All cables of a floor-mounted robot arm enter through one plate at the back of its base. Positions are from the plate's centre, seen from outside, x to the right and y up.

- The base has a flat seat of 334 × 180 mm round a window of 290 × 136 mm, with M5 threads at x = 0 and ±155, y = ±78. A flat gasket lies between.
- Power socket at x = -80: cut-out 35 × 112, four M4 screws at 32 × 130.
- Signal socket at x = -5: cut-out 35 × 86, four M4 screws at 32 × 103.
- A battery board of 84 × 64 mm must come out at x = 85 without removing the plate. It hangs on a lid of 116 × 96 mm, held by M4 screws at 104 × 84.
- An M5 earth screw is needed at (-128, -45).
- Nobody can reach behind the plate to hold a nut.
- Indoors, dusty, some splashing. 300 a year.

Because no nut can be held behind the plate, the plate itself must carry the threads. That settles the thickness: 6 mm of S235 gives about eight turns of M4 and seven of M5. It is also stiff enough to press the gasket evenly between six screws.

The outline is 330 × 176 mm, 2 mm inside the seat all round, with corners of 8 mm. The laser cuts outline, windows and the six 5.5 mm holes in one go, and the threads are drilled and tapped afterwards in a jig. The hatch for the battery board is 92 × 72 mm, so the board passes with 4 mm to spare on each side, and the lid still covers 12 mm of plate round it for its gasket. Zinc plating protects the steel and leaves a conducting face under the earth lug, which paint would not.

The model, in build123d:

```python
"""Connector plate."""

import math
from collections import namedtuple
from build123d import *

STOCK = 3
LEAD = 0.8  # lead-in chamfer of seats and spigots
DOWEL_PLAY, DOWEL_ROOM = 0.04, 1  # play across a dowel's slot, and room at each end of the slot
SQUEEZED, GROOVE_WIDE = 0.78, {1.5: 2, 2: 2.5, 3: 4}  # O-ring grooves: depth as a share of the cord, width by cord
UP = (0, 0, 1)
FAR = (0, 1, 0)
REAR = (1, 0, 0)
Metric = namedtuple("Metric", "pitch clear head sink key")
METRIC = {
    3: Metric(0.5, 3.4, 5.5, 6.5, 2.5), 4: Metric(0.7, 4.5, 7, 8, 3), 5: Metric(0.8, 5.5, 8.5, 10, 4), 6: Metric(1, 6.6, 10, 11, 5),
    8: Metric(1.25, 9, 13, 15, 6), 10: Metric(1.5, 11, 16, 18, 8), 12: Metric(1.75, 13.5, 18, 20, 10), 16: Metric(2, 17.5, 24, 26, 14),
}
PLATE_WIDE = 330
PLATE_HIGH = 176
PLATE_THICK = 6


def corner(before, at, after):
    """Where an outline enters and leaves a corner (u, v, size), and the middle of its arc: a size over 0 rounds it, under 0 chamfers it."""
    p, size = Vector(*at[:2]), at[2] if len(at) > 2 else 0
    a, b = (Vector(*before[:2]) - p).normalized(), (Vector(*after[:2]) - p).normalized()
    if size <= 0:
        return p - a * size, None, p - b * size
    half = math.acos(a.dot(b)) / 2
    run = size / math.tan(half)
    return p + a * run, p + (a + b).normalized() * (size / math.sin(half) - size), p + b * run


def corners(points):
    return [corner(points[k - 1], p, points[(k + 1) % len(points)]) for k, p in enumerate(points)]


def outline(points, plane=Plane.XY):
    """A closed sketch through corners (u, v) or (u, v, size) on a plane."""
    edges, marks = [], corners(points)
    for (start, middle, end), (onward, _, _) in zip(marks, marks[1:] + marks[:1]):
        if middle is not None:
            edges.append(Edge.make_three_point_arc(start, middle, end))
        elif (end - start).length > 1e-6:
            edges.append(Edge.make_line(start, end))
        if (onward - end).length > 1e-6:
            edges.append(Edge.make_line(end, onward))
    return plane * Face(Wire(edges))


def oblong(wide, high, radius, at=(0, 0)):
    return [(at[0] + i * wide / 2, at[1] + k * high / 2, radius) for i, k in ((-1, -1), (1, -1), (1, 1), (-1, 1))]


def facing(at, out):
    """A frame at a point, with its z along a direction."""
    z = Vector(out).normalized()
    x = Vector(FAR if abs(z.X) > 0.99 else REAR)
    return Plane(at, x_dir=x - z * x.dot(z), z_dir=z).location


def sleeve(outer, start, end, inner=0, edge=0):
    """Half section of a cylinder or ring, from diameters."""
    return [(inner / 2, start), (outer / 2, start, edge), (outer / 2, end, edge), (inner / 2, end)]


Facing = namedtuple("Facing", "name at out d inner above open", defaults=(0, STOCK, False))
Field = namedtuple("Field", "name at out points above open", defaults=(STOCK, False))
Seat = namedtuple("Seat", "name at out d deep cast inner lead", defaults=(0, (LEAD, 45)))
Holes = namedtuple("Holes", "name spots out d deep kind sink through pitch", defaults=("drill", None, False, None))
DowelSlot = namedtuple("DowelSlot", "name at out way d deep")
Groove = namedtuple("Groove", "name at out bore cord")
POINT = 140


def tapped(name, spots, out, d, deep, through=False, pitch=None):
    return Holes(name, spots, out, d, deep, "tap", None, through, pitch or METRIC[d].pitch)


def pilot_hole(holes):
    """Diameter and full depth of the drill that goes first."""
    if holes.kind == "tap":
        return round(holes.d - holes.pitch, 1), holes.deep + (1 if holes.through else math.ceil(2.5 * holes.pitch))
    if holes.kind == "ream":
        return holes.d - 0.15, holes.deep + 1
    return holes.d, holes.deep + (1 if holes.through else 0)


def slot_rim(slot, inset=0):
    """Outline of a dowel's slot, with u along its way."""
    wide = slot.d + DOWEL_PLAY - 2 * inset
    return oblong(wide + 2 * DOWEL_ROOM, wide, wide / 2)


def tool_bodies(cut, point):
    """What a machined feature takes away."""
    if isinstance(cut, DowelSlot):
        return [Solid.extrude(outline(slot_rim(cut), Plane(cut.at, cut.way, cut.out).offset(-cut.deep)), Vector(cut.out) * (cut.deep + 1))]
    if isinstance(cut, Field):
        return [Solid.extrude(outline(cut.points, Plane(facing(cut.at, cut.out))), Vector(cut.out) * (cut.above + 1))]
    if isinstance(cut, Facing):
        section, spots = sleeve(cut.d, 0, cut.above + 1, cut.inner), [cut.at]
    elif isinstance(cut, Groove):
        middle, wide = cut.bore + cut.cord, GROOVE_WIDE[cut.cord]
        section, spots = sleeve(middle + wide, -SQUEEZED * cut.cord, 1, middle - wide), [cut.at]
    elif isinstance(cut, Seat):
        r, (lead, angle) = cut.d / 2, cut.lead
        section, spots = [(0, -cut.deep), (r, -cut.deep), (r, -lead), (r + lead * math.tan(math.radians(angle)), 0), (0, 0)], [cut.at]
    else:
        (core, deep), r, spots = pilot_hole(cut), cut.d / 2, cut.spots
        if cut.through:
            section = [(0, -deep), (r, -deep)]
        else:
            section = [(0, -deep - core / 2 / math.tan(math.radians(point / 2))), (core / 2, -deep)]
            section += {"drill": [], "tap": [(core / 2, -cut.deep), (r, -cut.deep)], "ream": [(r, -deep)]}[cut.kind]
        if cut.sink:
            r = cut.sink[0] / 2
            section += [(cut.d / 2, -cut.sink[1]), (r, -cut.sink[1])]
        section += [(r, 1), (0, 1)]
    body = Solid.revolve(outline(section, Plane.XZ), 360, Axis.Z)
    return [body.moved(facing(spot, cut.out)) for spot in spots]


def machine(cuts, point=POINT):
    """Takes a list of machined features out of the part that is being built."""
    for cut in cuts:
        add(tool_bodies(cut, point), mode=Mode.SUBTRACT)


PLATE_SPOTS = [(i * (PLATE_WIDE / 2 - 10), k * (PLATE_HIGH / 2 - 10)) for i in (-1, 0, 1) for k in (-1, 1)]
Flat = namedtuple("Flat", "rim thick windows holes cuts", defaults=((),))
Socket = namedtuple("Socket", "u cut pitch")
POWER_SOCKET, SIGNAL_SOCKET = Socket(-80, (35, 112), (32, 130)), Socket(-5, (35, 86), (32, 103))
LID_AT = (85, 0)
LID_PITCH = (104, 84)
HATCH = (92, 72)
BOARD_PITCH = (74, 54)
EARTH_AT = (-128, -45)
BOARD_SPOTS, LID_SPOTS = ([p[:2] for p in oblong(*pitch, 0)] for pitch in (BOARD_PITCH, LID_PITCH))
SOCKET_SPOTS = [p[:2] for s in (POWER_SOCKET, SIGNAL_SOCKET) for p in oblong(*s.pitch, 0, (s.u, 0))]
PLATE_HOLES = [(u, v, METRIC[5].clear) for u, v in PLATE_SPOTS]
CONNECTOR_PLATE = Flat(oblong(PLATE_WIDE, PLATE_HIGH, 8), PLATE_THICK, [oblong(*s.cut, 3, (s.u, 0)) for s in (POWER_SOCKET, SIGNAL_SOCKET)] + [oblong(*HATCH, 4, LID_AT)], PLATE_HOLES, [
    tapped("socket screws", [(u, v, PLATE_THICK) for u, v in SOCKET_SPOTS], UP, 4, PLATE_THICK, True),
    tapped("lid screws", [(LID_AT[0] + u, LID_AT[1] + v, PLATE_THICK) for u, v in LID_SPOTS], UP, 4, PLATE_THICK, True),
    tapped("earth screw", [(*EARTH_AT, PLATE_THICK)], UP, 5, PLATE_THICK, True)])
flat = CONNECTOR_PLATE

with BuildPart() as piece:
    with BuildSketch():
        if isinstance(flat.rim, list):
            add(outline(flat.rim))
        else:
            Circle(flat.rim / 2)
        for window in flat.windows:
            add(outline(window), mode=Mode.SUBTRACT)
        for u, v, d in flat.holes:
            with Locations((u, v)):
                Circle(d / 2, mode=Mode.SUBTRACT)
    extrude(amount=flat.thick, dir=UP)
    machine(flat.cuts)

result = piece.part
```
